Plate carriers in a washer are pushed out and pulled back by a rod with a magnet in its tip. This piece, on the carrier's rear face, is what the rod acts on. Heights count from the carrier's sliding face, widths from its middle. The carrier is 10 mm high, its upper edge chamfered 0.6, and has two M2.5 threads at ±6, height 3.75. The rod is 9.95 mm across and centred at height 13. It pushes with 50 N, 90 when stalled, and pulls with 7 N by magnet alone. When the carrier is home, two 5 mm magnets at ±14, height 3.75, must hold it from behind; the block they sit in has room for screw heads within ±10.5. On its way out the piece passes under needles at height 20.7. It is wetted with salt buffer. Two go in each machine, 240 a year.

Three magnets have to grip it and salt buffer wets it, so it is a ferritic stainless, 444 (1.4521). The commoner 430 is also magnetic, but it has no molybdenum and would pit in the buffer, soonest at the cut edges and in the gap against the carrier. 444 stands chloride about as well as 316. A flat blank does the job, laser cut from 1.5 mm sheet and passivated.

The foot is 36 mm wide, which covers the holding magnets out to 16.5 each side. It starts 0.8 above the sliding face, so it never drags. From height 7.5 the sides slope in to a rounded top at 18.7, enough to back the rod tip's whole rim and still pass under the needles. There is a 5 mm hole on the rod's axis.

A stalled rod bends the tab over the carrier's upper edge, about 3.6 mm below the rod's axis. There the tab is 30 mm wide: 90 × 3.6 / (30 × 1.5² / 6) = 29 MPa, which is low for this steel. Two 2.9 mm holes take the screws.

The part in FreeCAD (millimetres):

```python
"""Coupler tab. Magnetic stainless 444 (1.4521), for the salt buffer; the rod's magnet takes it round the hole."""

import FreeCAD as App
import Part
from FreeCAD import Vector

AXIS_Z = 107
FLOOR = 25
STOP_H = 7.5
TAB_T, TAB_BASE, TAB_SCREW_Y, TAB_SCREW_Z, TAB_HOLE = 1.5, 36, 6, STOP_H / 2, 5
SLIDE_Z = AXIS_Z + FLOOR
ROD_Z = 145
CLEAR = {2: 2.4, 2.5: 2.9, 3: 3.4, 4: 4.5, 5: 5.5, 6: 6.6, 8: 9}


def outline(corners, thickness):
    """A plate along +x from a polygon of (y, z, radius) corners."""
    points = [Vector(0, y, z) for y, z, r in corners]
    plate = Part.Face(Part.makePolygon(points + points[:1])).extrude(Vector(thickness, 0, 0))
    for y, z, r in corners:
        middle = Vector(thickness / 2, y, z)
        plate = plate.makeFillet(r, [e for e in plate.Edges if e.CenterOfMass.distanceToPoint(middle) < 1e-4])
    return plate


def both(a):
    return (-a, a)


def hole(diameter, y, z):
    return Part.makeCylinder(diameter / 2, TAB_T + 2, Vector(-1, y, z), Vector(1, 0, 0))


tab = outline([(-TAB_BASE / 2, 0.8, 1), (TAB_BASE / 2, 0.8, 1), (TAB_BASE / 2, STOP_H, 2), (0, 20, 6), (-TAB_BASE / 2, STOP_H, 2)], TAB_T)
tab = tab.cut(hole(TAB_HOLE, 0, ROD_Z - SLIDE_Z))
for y in both(TAB_SCREW_Y):
    tab = tab.cut(hole(CLEAR[2.5], y, TAB_SCREW_Z))

result = tab
Part.show(result)
```
